In a glue valve, this part houses the air piston and sets how far the valve opens. Heights count from the top face of the glue body, which has an M10 x 1 thread 8 mm deep. Below the thread, in a 6.6 mm bore, an O-ring around the 4 mm rod must be kept in place from 12.3 mm below the face. When shut, the piston (16 mm bore, 10 mm high) has its underside at 29 mm; it must stop 1.5 mm lower, adjustably. Its spring, 12 mm across, needs a seat 19.5 mm under the piston. An air cap closes the top with an M18 x 1 spigot 8.5 mm long and an O-ring in a 19 mm bore. A 5 mm lock nut lies on the body, and a mounting plate stands 12 mm from the axis. Air is at 4 to 6 bar; 600 are made a year.

The stop for the piston can be the cylinder's own floor, 27.5 mm above the body. Screwing the cylinder out by one turn then raises the floor by 1 mm and shortens the stroke by as much; the lock nut holds the setting. The barrel starts at 7 mm, which leaves 2 mm above the nut, and has flats of 19 mm for a spanner.

I turn it from 6061 bar and anodise it, for a hard bore under the piston seal. At 22 mm outside it clears the plate by 1 mm. Around the 19 mm seal bore the wall is 1.5 mm: 0.6 x 9.5 / 1.5 = 4 MPa at 6 bar.

Below the thread a 6.4 mm nose reaches down to keep the rod seal in place. A 13 mm bore holds the spring, and a 2.5 mm hole vents its room so that trapped air does not resist the piston. Both seal bores have long, rounded lead-ins, so the O-rings are not cut.

The part in CadQuery (millimetres):

```python
"""Valve cylinder. z counts from the underside of the glue body, 40 mm below the top face that the brief counts from."""

import cadquery as cq

VALVE_STROKE = 1.5
GLAND_Z = 25.5
GLAND_ROOM = 2.2
GLAND_NOSE = 6.4
ROD_D = 4
CYLINDER_D, CYLINDER_FOOT, CYLINDER_LOW, CYLINDER_TOP, CYLINDER_FLATS = 22, 33.5, 47, 89, (19, 8)
CYLINDER_BORE = 16
SPRING_SEAT = 49.5
VENT_Z = 65
PISTON_Z = 69
SPIGOT = 7
CAP_THREAD = 18
PORT = 10
PORT_RELIEF = 8.6
RELIEF = 1.5
SEAL_ROOM = 2
CAP_SEAL_BORE = 19
SEAL_LEAD, MOUTH_ROUND, THROAT_ROUND = 1.5, 0.2, 1  # an O-ring's lead-in, ISO 3601-2: so long, at 18 degrees, with both edges rounded
SEAL_DEEP = SEAL_LEAD + SEAL_ROOM
CAP_SPIGOT = SEAL_LEAD + SPIGOT
CYLINDER_MOUTH = CYLINDER_TOP - CAP_SPIGOT - 3
VALVE_SPRING = dict(outer=12, wire=1.4, active_coils=7, free_length=30, fitted_length=PISTON_Z - SPRING_SEAT)  # 42 N shut, 48 open
LEAD_IN = 0.5
SIDES = (-1, 1)


def turned(*points):
    """A body of revolution about z, from the (diameter, z) corners of its section."""
    section = cq.Workplane("XZ").polyline([(d / 2, z) for d, z in points]).close()
    return section.revolve(360, (0, 0, 0), (0, 1, 0))


def round_rim(piece, d, z, radius):
    """Rounds the edge that runs round z at this diameter and height."""
    circles = piece.edges("%CIRCLE")
    return circles.filter(lambda edge: abs(2 * edge.radius() - d) + abs(edge.Center().z - z) < 0.01).fillet(radius)


def make_valve_cylinder():
    """Its floor stops the piston, so it sets stroke and suck-back: each turn out of the body takes 1 mm off, and a nut locks it."""
    d, top, nose = CYLINDER_D, CYLINDER_TOP, GLAND_Z + GLAND_ROOM
    body = turned(
        (0, nose), (GLAND_NOSE - 0.6, nose), (GLAND_NOSE, nose + 0.3), (GLAND_NOSE, CYLINDER_FOOT), (PORT_RELIEF, CYLINDER_FOOT),
        (PORT, CYLINDER_FOOT + 0.7), (PORT, CYLINDER_LOW - RELIEF), (PORT_RELIEF, CYLINDER_LOW - RELIEF), (PORT_RELIEF, CYLINDER_LOW),
        (d - 1, CYLINDER_LOW), (d, CYLINDER_LOW + 0.5), (d, top - 0.5), (d - 1, top), (0, top),
    )
    flats = (
        cq.Workplane("XY", origin=(0, 0, CYLINDER_LOW))
        .pushPoints([(side * (CYLINDER_FLATS[0] + d) / 2, 0) for side in SIDES])
        .rect(d, 2 * d)
        .extrude(CYLINDER_FLATS[1])
    )

    thread_end = top - CAP_SPIGOT - 1
    floor = PISTON_Z - VALVE_STROKE
    spring_d, rod_d = VALVE_SPRING["outer"] + 1, ROD_D + 0.2
    bore = turned(
        (0, top), (CAP_SEAL_BORE + 2 * LEAD_IN, top), (CAP_SEAL_BORE, top - SEAL_LEAD), (CAP_SEAL_BORE, top - SEAL_DEEP),
        (CAP_THREAD, top - SEAL_DEEP), (CAP_THREAD, thread_end), (CAP_THREAD - 1, thread_end),
        (CYLINDER_BORE + 2 * LEAD_IN, CYLINDER_MOUTH), (CYLINDER_BORE, CYLINDER_MOUTH - SEAL_LEAD), (CYLINDER_BORE, floor),
        (spring_d, floor), (spring_d, SPRING_SEAT), (rod_d, SPRING_SEAT), (rod_d, 0), (0, 0),
    )

    piece = body.cut(flats).cut(bore)
    piece = round_rim(piece, CAP_SEAL_BORE + 2 * LEAD_IN, top, MOUTH_ROUND)
    piece = round_rim(piece, CAP_SEAL_BORE, top - SEAL_LEAD, THROAT_ROUND)
    piece = round_rim(piece, CYLINDER_BORE, CYLINDER_MOUTH - SEAL_LEAD, THROAT_ROUND)

    vent = cq.Workplane("XZ", origin=(0, 0, VENT_Z)).circle(2.5 / 2).extrude(d)  # vents the spring room
    return piece.cut(vent)


result = make_valve_cylinder()
```
